Over half of its travel, the upper run of our robot's energy chain has no lower run to slide on. Design the support that takes the lower run's place there, in lengths that repeat every 1,000 mm.

It lies in a steel trough, 146 mm wide inside. Datum is the trough's floor, on its centreline and at the middle of one length. M8 threads lie under slots in that floor at x = ±450, y = ±20. The sliding surface must be at z = 50, level with the lower run. The chain is 141 wide and rests on its two side links, which stand between 62.5 and 70.5 mm from the centreline. It weighs up to 6 kg/m.

Eleven fixed leads have to lie underneath, out of the chain's way. The thickest is 24 mm, and together they fill 1,360 mm². There is grinding dust about. Yearly need: 1,500.

The chain needs two narrow tracks and the leads need the space between them, so the section is a hat turned upside down. A channel 80 mm wide stands on the trough's floor, and a flange runs outward from the top of each wall.

The flanges' tops lie at exactly 50 mm. They reach 72 mm from the centreline, past the side links' 70.5, and leave 1 mm to the trough on each side. The channel is 76 wide inside and 48 deep, about 3,650 mm², so the leads fill 37% of it.

I use 2 mm galvanised sheet, laser-cut and bent, flanges first. The load is light, and the sheet comes with its protection, so there is no coating step and no paint for the chain to rub off.

At 998 mm each length leaves a 2 mm gap to the next. Four slots, 10 × 16 mm, let it shift along the trough before it is screwed down.

The part in CadQuery (millimetres):

```python
"""Glide rail."""

import cadquery as cq

MODULE = 2000
CHAIN_HEIGHT = 50
GLIDE_RAIL = (MODULE // 2 - 2, 144, 80, 2)
CHAIN_SCREWS = [(0, -20), (0, 20)]
CHAIN_SEATS = (-50, 50)
FOOT_THREADS = [(x, y) for x in CHAIN_SEATS for _, y in CHAIN_SCREWS]
TROUGH_SCREWS = [(x + side * MODULE // 4, y) for side in (-1, 1) for x, y in FOOT_THREADS]
GLIDE_SCREWS = [(x, y) for x, y in TROUGH_SCREWS if abs(x) < GLIDE_RAIL[0] / 2]

length, width, inner, t = GLIDE_RAIL
flat = inner / 2 - 2 * t
height = CHAIN_HEIGHT - 2 * t

# half of the bent sheet's section, from the middle of the floor to the rim of the flange
part = (
    cq.Workplane("YZ")
    .moveTo(0, 0)
    .lineTo(flat, 0)
    .tangentArcPoint((inner / 2, 2 * t), relative=False)
    .lineTo(inner / 2, height)
    .tangentArcPoint((inner / 2 + t, height + t), relative=False)
    .lineTo(width / 2, height + t)
    .lineTo(width / 2, CHAIN_HEIGHT)
    .lineTo(inner / 2 + t, CHAIN_HEIGHT)
    .tangentArcPoint((inner / 2 - t, height), relative=False)
    .lineTo(inner / 2 - t, 2 * t)
    .tangentArcPoint((flat, t), relative=False)
    .lineTo(0, t)
    .close()
    .extrude(length / 2, both=True)
    .mirror("XZ", union=True)
)

slots = cq.Workplane("XY").pushPoints(GLIDE_SCREWS).slot2D(16, 10).extrude(t)

result = part.cut(slots)
```
